- Three single-core power cables rise through a cabinet's floor; this part closes the floor round them.
- Datum: the middle cable's axis, on the floor's upper face.
- Cables: 34 mm in diameter at x −210, 0 and 210, each carrying one phase of 630 A, 50 Hz. Each has a cone grommet made for a 50 mm hole in 3 mm plate.
- Floor opening: 540 x 96 mm, centred on the datum.
- Threads in the floor: four M6, at x ±292, y ±53.
- Free floor round the opening: 91 mm to the front, 97 mm to the rear and 357 mm to each side of the datum.
- It must keep out a 1 mm wire and must not heat up in the cables' field.
- 600 pieces a year.

Each hole surrounds a single phase. In steel the field of 630 A would close round it and heat the plate, so the plate is aluminium. Its thickness follows from the grommets: 3 mm.

It is a flat blank, 620 x 146 mm, laser cut with all its holes in one setting. It laps the floor by 40 mm at the ends and 25 mm along the sides, which closes the opening and leaves metal for the screws. These pass eight 6.6 mm holes: four at the corners, 18 mm from the ends and 20 mm from the long edges, and four between them, at x ±105, y ±60.

Screws at the corners alone wouldn't surely keep out the 1 mm wire: they stand 584 mm apart along the sides, and a bow of 2 mm over that length, which plain sheet can have, opens the lap by twice the wire. With the four between them there are at most 210 mm between screws, and the same bow leaves about 0.3 mm. These four stand further out than the corner screws, since at y ±53 their threads would leave only 2 mm of floor beside the opening; at ±60 they leave 9 mm. The floor's designer is asked for four more M6 threads, at x ±105, y ±60.

The three 50 mm holes stand at the cables' 210 mm pitch, with 160 mm of plate between them. The corners are rounded to 6 mm. No fold is needed, since the floor bears the plate all round its edge and the screws between the corners hold it down there.

The model, in build123d:

```python
"""Gland plate."""

from build123d import *

BOTH = (-1, 1)
CLEAR = {3: 3.4, 4: 4.5, 5: 5.5, 6: 6.6, 8: 9, 10: 11, 12: 13.5}  # clearance hole by thread
T3 = 3
PHASE_PITCH = 210
PHASES = (-PHASE_PITCH, 0, PHASE_PITCH)
GLAND_W, GLAND_L, GROMMET_D = 620, 146, 50


def corners(dx, dy, z=0):
    return [Pos(i * dx / 2, j * dy / 2, z) for i in BOTH for j in BOTH]


def outline(*points):
    """A polygon; a third number rounds that corner."""
    with BuildSketch() as sketch:
        Polygon(*[p[:2] for p in points], align=None)
        for p in points:
            if len(p) > 2:
                fillet(sketch.vertices().sort_by_distance((p[0], p[1], 0))[0], p[2])
    return sketch.sketch


def pad(w, h, r, z0, z1, mode=Mode.ADD, row=(Location(),)):
    """A rectangle with round corners at each place, from z0 to z1."""
    shape = outline((-w / 2, -h / 2, r), (w / 2, -h / 2, r), (w / 2, h / 2, r), (-w / 2, h / 2, r))
    extrude([(at * Pos(0, 0, z0) * shape).face() for at in row], z1 - z0, mode=mode)


def holes(d, *points):
    """Through holes along z."""
    with Locations(*(points or [(0, 0)])):
        Hole(d / 2)


GLAND_BOLTS = corners(GLAND_W - 36, GLAND_L - 40) + corners(PHASE_PITCH, GLAND_L - 26)  # the second four, between the cables, keep the lap shut

with BuildPart() as p:
    pad(GLAND_W, GLAND_L, 6, 0, T3)
    holes(CLEAR[6], *GLAND_BOLTS)
    holes(GROMMET_D, *[(x, 0) for x in PHASES])

result = p.part
```
